The hollow arms of a welding positioner have service openings, above and below, for changing brushes and greasing a drive. Each needs a lid that keeps out spatter and grinding dust. There are two arms with two openings each, so 160 lids a year.

Positions run along the arm from its turning axis, and sideways from the opening's centre line.
- Opening: 86 mm wide from −206 to −61, then 34 mm wide to 37.
- Milled flat rim round it: 130 mm wide from −228 to −39, then 78 mm wide to 59. Its outer edge is left as cast.
- M6 threads in the rim: −217 at ±54, and 47 at ±28.

The lid is taken off by hand at service and carries no load. It must not overhang the rim.

A flat lid on a milled rim needs no folded edge to keep spatter out, only a wide overlap. The outline follows the opening 19 mm outside it all round and ends 3 mm inside the rim's edge. That makes it 281 mm long, 124 mm wide at the broad end and 72 mm at the nose. A lid that ended level with the rim could overhang it: by 0.3 mm from the screws' play alone, and by more where the cast edge falls short. On an iron casting of this size that can be about 2 mm, so 2.3 mm in all, which the 3 mm cover.

It is symmetrical about its centre line, so the same lid fits above and below, on either arm.

I use DC01 sheet of 3.04 mm, stiff enough to lie flat between four screws, 264 mm apart lengthwise. Laser cutting gives the stepped outline and the holes in one pass. The corners have a 4 mm radius, and the lids are tumbled, since they are handled at each service, then powder-coated.

The 6.6 mm holes have their centres at least 8 mm from the edges, and give the M6 screws 0.3 mm of play all round.

The part in build123d (millimetres):

```python
"""Hatch. x runs from the arm's turning axis; the opening's centre line lies at y = 174."""

from functools import cache
from build123d import *

LID_T = 3.04
CLEAR = {4: 4.5, 5: 5.5, 6: 6.6, 8: 9, 10: 11, 12: 13.5, 16: 17.5}


def mirrored(points, x=False, y=False):
    """The points, and their images across the middle lines."""
    return [(a * u, b * v) for u, v in points for a in ((1, -1) if x and u else (1,)) for b in ((1, -1) if y and v else (1,))]


def moved(points, u=0, v=0):
    return [(a + u, b + v) for a, b in points]


HATCH_Y = 174
HATCH_X = (-228, -39, 59)
HATCH_W = 130
HATCH_NOSE_W = 78
HATCH_INSET = 3  # the lid ends so far inside the rim's edge, which is left as cast
HATCH_SCREWS = moved(mirrored([(-217, 54), (47, 28)], y=True), v=HATCH_Y)


def span(u0, u1, v0, v1, radius=0, mode=Mode.ADD):
    """A rectangle between two pairs of sizes."""
    with Locations(((u0 + u1) / 2, (v0 + v1) / 2)):
        if radius:
            RectangleRounded(abs(u1 - u0), abs(v1 - v0), radius, mode=mode)
        else:
            Rectangle(abs(u1 - u0), abs(v1 - v0), mode=mode)


def through(d, points):
    with Locations(*points):
        Hole(d / 2)


def hatch_outline(grow, plane, radius=4):
    with BuildSketch(plane) as shape:
        span(HATCH_X[0] - grow, HATCH_X[1] + grow, HATCH_Y - HATCH_W / 2 - grow, HATCH_Y + HATCH_W / 2 + grow)
        span(HATCH_X[0] - grow, HATCH_X[2] + grow, HATCH_Y - HATCH_NOSE_W / 2 - grow, HATCH_Y + HATCH_NOSE_W / 2 + grow)
        fillet(shape.vertices(), radius)
    return shape.sketch


@cache
def make_hatch():
    with BuildPart() as hatch:
        extrude(hatch_outline(-HATCH_INSET, Plane.XY), amount=LID_T, dir=(0, 0, 1))
        through(CLEAR[6], HATCH_SCREWS)
    return hatch.part


result = make_hatch()
```
